- Carries a contact tip at the front of a water-cooled torch, and brings it welding current from a cooled copper block.
- Current: 500 A at 40% duty.
- Datum: the block's front face. Its thread is M10 × 1, 11 deep, with a 4.5 mm way for the wire's liner behind.
- The tip's shoulder must bear 36 mm ahead of the face. The tip has an M8 thread, 8 long, and a 10 mm shoulder.
- An insulating carrier surrounds the piece up to 14 mm, with a 12.6 mm hole. A ceramic tube of 14.5 mm bore follows.
- The liner is 4 mm in diameter and ends 24 mm ahead of the face.
- Tips are changed often, hot, with a box spanner; the piece must not turn with them, and can itself be replaced.
- Two in each torch, 600 a year.

Current and heat both flow back to the block, so the piece is copper and as thick as the carrier's hole allows: 12.5 mm. At the flats about 66 mm² remain round the tip's thread, or 7.6 A/mm² at 500 A.

The rear end has an M10 × 1 thread and is 9 mm long in a hole of 11, so the shoulder seats before the thread bottoms. A relief of 8.6 mm behind the shoulder lets it lie flat on the block, and that face carries current as well as the thread.

The body is 36 mm long, which sets the tip's place. At the front the M8 thread is 11 deep for the tip's 8, with 3 mm more for the tap. Behind it a 4.5 mm bore takes the liner.

Two flats, 11 across and 8 long, lie at the front end, where a spanner reaches them once the nozzle and its ceramic tube are off. They let the holder be tightened harder than a tip, so that it stays put when a tip is unscrewed. It is turned from bar, threaded at both ends, and the flats are milled.

CAD program (CadQuery, mm):

```python
"""Tip holder."""

import cadquery as cq

LINER_WAY = 4.5
BLOCK_FACE = 16
TIP_SEAT = 52
HOLDER_D, HOLDER_THREAD, HOLDER_FLATS = 12.5, (10, 1, 9), (11, 8)
HOLDER_L = TIP_SEAT - BLOCK_FACE
TIP_HOLDER = [
    (LINER_WAY / 2, -HOLDER_THREAD[2]),
    (HOLDER_THREAD[0] / 2 - 0.7, -HOLDER_THREAD[2]), (HOLDER_THREAD[0] / 2, -HOLDER_THREAD[2] + 0.7),
    (HOLDER_THREAD[0] / 2, -2), (4.3, -2), (4.3, 0), (HOLDER_D / 2, 0),
    (HOLDER_D / 2, HOLDER_L - 0.5), (HOLDER_D / 2 - 0.5, HOLDER_L),
    (4, HOLDER_L), (4, HOLDER_L - 11), (3.4, HOLDER_L - 11), (3.4, HOLDER_L - 14), (LINER_WAY / 2, HOLDER_L - 14),
]


def make_tip_holder():
    holder = cq.Workplane("XZ").polyline(TIP_HOLDER).close().revolve(360, (0, 0), (0, 1))
    x = (HOLDER_FLATS[0] + HOLDER_D) / 2
    flats = (
        cq.Workplane("XY")
        .workplane(offset=HOLDER_L - HOLDER_FLATS[1])
        .pushPoints([(x, 0), (-x, 0)])
        .rect(HOLDER_D, 2 * HOLDER_D)
        .extrude(HOLDER_FLATS[1])
    )
    return holder.cut(flats)


result = make_tip_holder()
```
